Two upper eyelids that blink together are needed for a life-size animatronic face, 12 sets a year, over 34 mm eyeballs whose centres lie 38 mm to each side of the face's middle. They swing 50° downward on a fixed 3 mm cross pin in line with both eye centres, which reaches 18 mm to each side of the middle, while the eyes' own carrier fills the pin out to 13.6 mm; closed, they must cover a 13 mm pupil that looks straight ahead. A 0.2 N m servo with a 16 mm horn moves them by a level link, which a 2 mm thread-forming screw holds against an inward face 13.9 mm left of the middle, 16 mm from the pin and leaning 25° back from upright when the eyes are open.

One servo has to move both lids, so I make them a single piece and need no linkage between them. Thin spherical shells joined by arms would be awkward to machine. Printed in PA12 powder they need no tool or supports.

Each lid is a shell 1.4 mm thick with an inside radius of 18 mm, which clears the eyeball by 1 mm. Open, it covers from 18° above straight ahead to just past the top. Closed, its edge lies 32° below, and the pupil's lower edge is at about 22°.

Two lugs 4 mm thick carry the lids on the pin, just outside the eye carrier, with 3.3 mm holes. A 4 mm bar ahead of the pin ties the two sides together. The left lug extends to the link with a 1.6 mm pilot hole. The servo can push there with 0.2 / 0.016 = 12.5 N when horn and lug stand upright, and with 12.5 / cos 25° = 13.8 N at both ends of the swing.

The part in build123d (millimetres):

```python
"""Eyelids."""

import math
from build123d import *

PILOT = {2: 1.6, 2.2: 1.7, 2.9: 2.3}  # for thread-forming screws in nylon
X = Vector(1, 0, 0)
Y = Vector(0, 1, 0)
EYE_Y = 38
LID_R, LID_T, LID_EDGES, LID_LEAN = 18, 1.4, (18, 95), 25
LID_END = 16  # outward from the eye's middle; the end is square to the lid's wall
HORN = 16
EYE_PIN = 3
LID_LUG = (13.9, 17.9)


def polar(r, degrees):
    return r * math.cos(math.radians(degrees)), r * math.sin(math.radians(degrees))


def rod(start, along, d, length, mode=Mode.ADD):
    add(Solid.make_cylinder(d / 2, length, Plane(start, z_dir=along)), mode=mode)


def drill(spots, along, d, depth, point=False):
    """Holes from spots along a direction; a blind one ends in the drill's point."""
    tools = [Solid.make_cylinder(d / 2, depth, Plane(p, z_dir=along)) for p in spots]
    if point:
        tools += [Solid.make_cone(d / 2, 0, 0.3 * d, Plane(Vector(p) + along * depth, z_dir=along)) for p in spots]
    add(tools, mode=Mode.SUBTRACT)


def belt(*discs):
    """The outline round discs (x, y, radius), listed anticlockwise."""
    edges, runs = [], []
    for (x, y, r), (u, v, s) in zip(discs, discs[1:] + discs[:1]):
        turn = math.degrees(math.atan2(v - y, u - x) - math.acos((r - s) / math.hypot(u - x, v - y)))
        runs.append((Vector(x, y) + polar(r, turn), Vector(u, v) + polar(s, turn)))
    for (a, b), (c, _) in zip(runs, runs[1:] + runs[:1]):
        edges += [Edge.make_line(a, b), Edge.make_tangent_arc(b, b - a, c)]
    return Face(Wire(edges))


(near, far), lever, bar = LID_LUG, polar(HORN, 90 + LID_LEAN), polar(12, 40)
with BuildPart() as lids:
    for s in (1, -1):
        end = Solid.make_cone(0, math.sqrt((LID_R + LID_T) ** 2 - LID_END ** 2), LID_END, Plane((0, 0, 0), x_dir=-X, z_dir=Y * s))
        lid = Solid.make_sphere(LID_R + LID_T) - Solid.make_sphere(LID_R) - end
        wedge = Solid.extrude(Plane.XZ.offset(-LID_END * s) * Face(Wire.make_polygon([(0, 0), polar(60, LID_EDGES[0]), polar(60, LID_EDGES[1])])), Y * (-40 * s))
        add(Pos(0, s * EYE_Y) * (lid & wedge))
        rod((0, s * near, 0), Y * s, 9, EYE_Y - LID_R - near - 0.2)
        with BuildSketch(Plane.XZ.offset(-s * near)):
            add(belt((0, 0, 4.5), (*bar, 2.5)))
            if s > 0:
                add(belt((0, 0, 4.5), (*lever, 3.5)))
        extrude(amount=-s * (far - near))
    rod((bar[0], -EYE_Y + 14.5, bar[1]), Y, 4, 2 * (EYE_Y - 14.5))
    add([Pos(0, s * EYE_Y) * Solid.make_sphere(LID_R - 0.2) for s in (1, -1)], mode=Mode.SUBTRACT)
    drill([(0, -EYE_Y, 0)], Y, EYE_PIN + 0.3, 2 * EYE_Y)
    drill([(lever[0], near, lever[1])], Y, PILOT[2], far - near)

result = lids.part
```
